This plate closes the top of a furnace's lifting slide and holds the ball screw's fixed bearing. Positions are from the screw's axis.

- Behind: the slide bed's face at 22 mm, with M6 screws 40 mm to each side. Two ledges, 2 mm high, end under the plate and set its height.
- Bearing unit, from above: 36 mm pilot, 17 mm long, and four M4 screws on a 44 mm circle.
- Above: two posts, 12 x 63 mm, centred 60 mm to each side. They have M5 threads 14 mm ahead and 10 mm behind, and 4 mm dowels 2 mm ahead. They locate the reducer, which must stay in line with the screw.
- Below: rubber buffers with M4 studs, 46 mm to each side, 18 mm ahead.
- Front: a cover sheet at 31.5 mm, M4 screws 33 mm to each side.
- Width available: 136 mm.
- The drive pushes or pulls with up to 800 N.
- 30 a year are built.

Screw, reducer and rails must share one geometry, so the bearing's seat and the posts' dowel holes are in the same plate. It is 6061-T6, 132 x 53.5 x 20 mm, milled and anodised.

The 36 mm bore goes right through, with a 0.5 mm lead-in at the top for the bearing's pilot. The 20 mm thickness holds all 17 mm of that pilot and leaves 7 mm above and below the M6 threads in the rear edge.

At full drive force the joint to the bed sees 800 N x 22 mm = 17.6 N m. With the M6 screws 10 mm from the plate's edge, that is 17,600 / 10 / 2 = 880 N each.

The posts are screwed on from below with sunk heads. Their dowels slip into 4.02 mm holes, which put the posts back in the same place after service.

Threads for buffers and cover are cut straight into the plate.

CAD program (build123d, mm):

```python
"""Lift head."""

import math
from build123d import *

RIGHT, LEFT, BACK, FRONT, UP, DOWN = (Vector(v) for v in ((1, 0, 0), (-1, 0, 0), (0, 1, 0), (0, -1, 0), (0, 0, 1), (0, 0, -1)))
CUT, SIDES = Mode.SUBTRACT, (-1, 1)
BED_FACE = 22
SUPPORT_PILOT = 36
SUPPORT_PCD = 44
LEAD_IN = 0.5
LIFT_X = 66
LIFT_PLATE_T = 20
LIFT_FRONT = -31.5
BUFFER_AT = (46, -18)
COVER_SCREW_X = 33
END_SCREW_X = 40
HEAD_POST_T = 12
HEAD_POST_HOLES = (-14, 10)
DOWEL_FIT = 4.02
CLEAR = {3: 3.4, 4: 4.5, 5: 5.5, 6: 6.6}
PITCH = {3: 0.5, 4: 0.7, 5: 0.8, 6: 1, 8: 1.25, 12: 1.75}
CAP_HEAD = {3: (5.5, 3, 2.5), 4: (7, 4, 3), 5: (8.5, 5, 4), 6: (10, 6, 5)}


def at(origin, up=UP, x=None):
    """The place at origin whose z axis points along up."""
    return Location(Plane(origin, x_dir=x, z_dir=up))


def polar(r, angle, z=0):
    return Vector(r * math.cos(math.radians(angle)), r * math.sin(math.radians(angle)), z)


def bolt_circle(d, z=0, angles=(45, 135, 225, 315)):
    return [polar(d / 2, angle, z) for angle in angles]


def drill(d, points, way, depth):
    with Locations(*[at(p, way) for p in points]):
        Cylinder(d / 2, depth, align=(Align.CENTER, Align.CENTER, Align.MIN), mode=CUT)


def tap(d, points, way, depth):
    """Blind threads; the core hole runs three pitches further."""
    drill(d, points, way, depth)
    drill(d - PITCH[d], points, way, depth + 3 * PITCH[d])


def bored_seat(d, mouth, way, depth):
    """A bore that takes a pilot or a bearing, with its lead-in."""
    drill(d, [mouth], way, depth)
    with Locations(at(mouth, way)):
        Cone(d / 2 + LEAD_IN, d / 2, LEAD_IN, align=(Align.CENTER, Align.CENTER, Align.MIN), mode=CUT)


def counterbore(thread, points, way, depth, sink):
    drill(CLEAR[thread], points, way, depth)
    drill(CAP_HEAD[thread][0] + 1, points, way, sink)


def outline(points):
    """A face through corners (u, v) or (u, v, radius)."""
    face = Face(Wire.make_polygon([p[:2] for p in points]))
    for u, v, radius in (p for p in points if len(p) == 3):
        face = face.fillet_2d(radius, [min(face.vertices(), key=lambda c: math.hypot(c.X - u, c.Y - v))])
    return face


def prism(face, axis, span, mode=Mode.ADD):
    """Extrudes a face along an axis; its u and v are y, z for "X", x, z for "Y" and x, y for "Z"."""
    plane, way = {"X": (Plane.YZ, RIGHT), "Y": (Plane.XZ, BACK), "Z": (Plane.XY, UP)}[axis]
    extrude(face.moved(Location(way * span[0]) * plane.location), amount=span[1] - span[0], dir=way, mode=mode)


def bearing_plate(half, front, t):
    """A plate that stands on the bed's face, tapped for two screws from behind."""
    prism(outline([(-half, BED_FACE), (-half, front, 2), (half, front, 2), (half, BED_FACE)]), "Z", (0, t))
    tap(6, [(s * END_SCREW_X, BED_FACE, t / 2) for s in SIDES], FRONT, 15)


def fixed_bearing_seat(t):
    bored_seat(SUPPORT_PILOT, (0, 0, t), DOWN, t)  # FK12 pilot
    drill(4, bolt_circle(SUPPORT_PCD), UP, t)


HEAD_POST_X = LIFT_X - HEAD_POST_T / 2
HEAD_POST_SCREWS = [(s * HEAD_POST_X, y) for s in SIDES for y in HEAD_POST_HOLES]
HEAD_DOWELS = [(s * HEAD_POST_X, sum(HEAD_POST_HOLES) / 2) for s in SIDES]  # keep the reducer on the screw's axis


def lift_end():
    bearing_plate(LIFT_X, LIFT_FRONT, LIFT_PLATE_T)
    tap(4, [(s * COVER_SCREW_X, LIFT_FRONT, LIFT_PLATE_T / 2) for s in SIDES], BACK, 9)
    drill(4, [(s * BUFFER_AT[0], BUFFER_AT[1], 0) for s in SIDES], UP, LIFT_PLATE_T)


with BuildPart() as head:
    lift_end()
    fixed_bearing_seat(LIFT_PLATE_T)
    counterbore(5, HEAD_POST_SCREWS, UP, LIFT_PLATE_T, 6)
    drill(DOWEL_FIT, HEAD_DOWELS, UP, LIFT_PLATE_T)

result = head.part
```
